Three motor leads enter a drone's tilting duct through a hollow axle. Each time the duct swings, 25° either way, they twist. This piece must hold them just ahead of their plug, so that the twist stays in the free length and never works at the solder.

- Leads: three, 3.4 mm across, silicone-covered, evenly spaced on a radius of 4 mm. They can carry 41 A and get warm.
- Pocket in the plug's carrier: a three-cornered hole, its sides 4.85 mm from the centre and its corners rounded to 2.6, with the leads toward the corners.
- A step, at most 0.5 mm wide, ends the pocket on one side and leaves its middle open for the leads; the plug's solder sleeves begin 3 mm from it.
- 40 pieces a year.

Something soft has to press on all three leads at once without cutting their covers. Silicone does that and stands the warmth. A flat piece laser-cut from 3 mm sheet needs no mould and, before it is squeezed, just fills the space between the step and the solder sleeves.

The outline follows the pocket but is 0.3 mm larger all round. Pushing it in squeezes the rubber onto the leads, whose holes are cut at the leads' own 3.4 mm. Silicone keeps its volume: its section shrinks from 93 to 81 mm², so the piece swells from 3 to about 3.45 mm thick. The extra bulges into the step's opening and between the solder sleeves. The grip thus comes from the pocket, with no clamp or screw.

The three-cornered shape can't turn in the pocket, so the twist stops here. The holes lie toward the corners, where there is most rubber: about 1.4 mm remains beside each and 3.5 mm between them.

CAD program (CadQuery, mm):

```python
"""Lead grip."""

import cadquery as cq

PHASE_R = 7.5
POLE_R = 4
GRIP_T = 3
GRIP_STEP = 0.4
GRIP_SQUEEZE = 0.3
LEAD_D = 3.4


def phase_section(thickness, play=0):
    """The three-cornered outline that keys the motor plug."""
    return (
        cq.Workplane("XY")
        .polygon(3, 2 * (PHASE_R + 3 + 2 * play))
        .extrude(thickness)
        .edges("|Z")
        .fillet(3 + play)
    )


def lead_grip(thickness):
    return (
        phase_section(thickness, GRIP_SQUEEZE - GRIP_STEP)
        .faces(">Z")
        .workplane(origin=(0, 0, 0))
        .polarArray(POLE_R, 0, 360, 3)
        .hole(LEAD_D)
    )


result = lead_grip(GRIP_T)
```
